Design the loose cover for a hand-cranked meat mixer. It rests on a flat rim measuring 392 × 360 mm outside, with 6 mm corner radii, and must neither slide off nor need a catch. Paddles turn 60 mm below the rim. Brine is poured in while they turn, over both long sides of the trough, yet fingers must not reach the paddles (EN ISO 13857 asks for 20 mm of distance behind slots up to 8 mm wide, and 80 mm behind slots up to 10 mm). A knob is held at the centre by an M5 screw from beneath. It is washed with detergent after each use, and 1,500 are made yearly.

The paddles are 60 mm away, so a 10 mm slot would be unsafe and an 8 mm slot is allowed. Two slots, 190 × 8 mm, run lengthwise 88 mm to each side of the centre and spread the brine along the trough.

Four edges turned down by 10 mm locate the lid on the rim. At 398 × 366 mm outside and 1.2 mm thick, it has 1.8 mm of play on every side, so it drops on easily and cannot slide off. The folds also stiffen the thin sheet.

The edges stop 8 mm short of each corner. The four folds then need no corner welds, and water runs out when the lid is washed.

The material is 304 stainless, laser cut and folded. A 5.5 mm hole at the centre takes the knob's screw.

The part in CadQuery (millimetres):

```python
"""Lid."""

import cadquery as cq

LID_T = 1.2
LID_L, LID_W, LID_EDGE = 398, 366, 10
LID_NOTCH, LID_CORNER = 8, 6
SLOT_L, SLOT_W, SLOT_Y = 190, 8, 88
M5_HOLE = 5.5


def folded_sheet(across, along, depth, t):
    """A sheet with its top on z = 0 and its two x edges folded down."""
    base = cq.Workplane("XY", origin=(0, 0, -depth))
    outer = (
        base.box(across, along, depth, centered=(True, True, False))
        .edges("|Y and >Z")
        .fillet(2 * t)
    )
    inner = (
        base.box(across - 2 * t, along, depth - t, centered=(True, True, False))
        .edges("|Y and >Z")
        .fillet(t)
    )
    return outer.cut(inner)


def tray(length, width, depth, notch, t):
    """A sheet with its top on z = 0 and four edges folded down, notched at the corners."""
    sides = folded_sheet(length, width - 2 * notch, depth, t)
    ends = folded_sheet(width, length - 2 * notch, depth, t).rotate((0, 0, 0), (0, 0, 1), 90)
    return sides.union(ends)


lid = (
    tray(LID_L, LID_W, LID_EDGE, LID_NOTCH, LID_T)
    .faces("<Z")
    .edges()
    .filter(lambda e: e.Length() < 2 * LID_T)
    .fillet(LID_CORNER)
)

slots = (
    cq.Workplane("XY")
    .pushPoints([(0, -SLOT_Y), (0, SLOT_Y)])
    .slot2D(SLOT_L, SLOT_W)
    .extrude(-LID_T)
)
hole = cq.Workplane("XY").circle(M5_HOLE / 2).extrude(-LID_T)

result = lid.cut(slots).cut(hole)
```
